The rear ball bearing of a servo motor must not move along its seat, since it fixes the shaft's position for the encoder. This part clamps its outer ring against a shoulder in an aluminium shield.

Take the bearing's front face as the datum. The bearing is 40 mm across. Its outer ring has a flat face from 34.2 to 39 mm diameter, and everything inside that turns or is a thin dust shield. The shield's face around the ring lies 0.15 mm further back and has three M3 threads on a 48 mm circle, 120° apart.

A spring and the belt's thrust push the bearing rearward with up to 301 N, onto the shoulder, so the part carries only its own clamping force in normal running. Leads pass from 30.5 mm radius outward, and a circuit board lies 8.4 mm in front. 5,000 a year.

No thrust reaches this part in normal running, so a flat washer with three holes does the job, and a press makes it in one piece: S355, 2.5 mm thick, tumbled and zinc plated.

The 35 mm bore rests on 2 mm of the ring's flat face and stays clear of the dust shield inside it. The outside is 57 mm. That leaves 2.8 mm of metal beyond the screw holes and keeps the edge 2 mm short of the leads.

Because the ring stands 0.15 mm proud, the plate touches it first. The screws then pull the plate toward the shield, and it works as a stiff spring that keeps pressing on the ring. The 3.4 mm holes let M3 screws find their threads. With screw heads of 3 mm the whole stands 5.5 mm high, which leaves 2.9 mm to the board.

The part in FreeCAD (millimetres):

```python
"""Bearing plate."""

from math import cos, radians, sin
import FreeCAD as App
import Part
from FreeCAD import Vector

CLAMP_D, CLAMP_BORE, CLAMP_T, CLAMP_HOLE = 57, 35, 2.5, 3.4  # bearing plate
CLAMP_CIRCLE = 48
CLAMP_ANGLES = (0, 120, 240)


def polar(radius, angle):
    return radius * cos(radians(angle)), radius * sin(radians(angle))


plate = Part.makeCylinder(CLAMP_D / 2, CLAMP_T)
holes = [Part.makeCylinder(CLAMP_BORE / 2, CLAMP_T + 2, Vector(0, 0, -1))]
for a in CLAMP_ANGLES:
    x, y = polar(CLAMP_CIRCLE / 2, a)
    holes.append(Part.makeCylinder(CLAMP_HOLE / 2, CLAMP_T + 2, Vector(x, y, -1)))
plate = plate.cut(holes)

result = plate
Part.show(result)
```
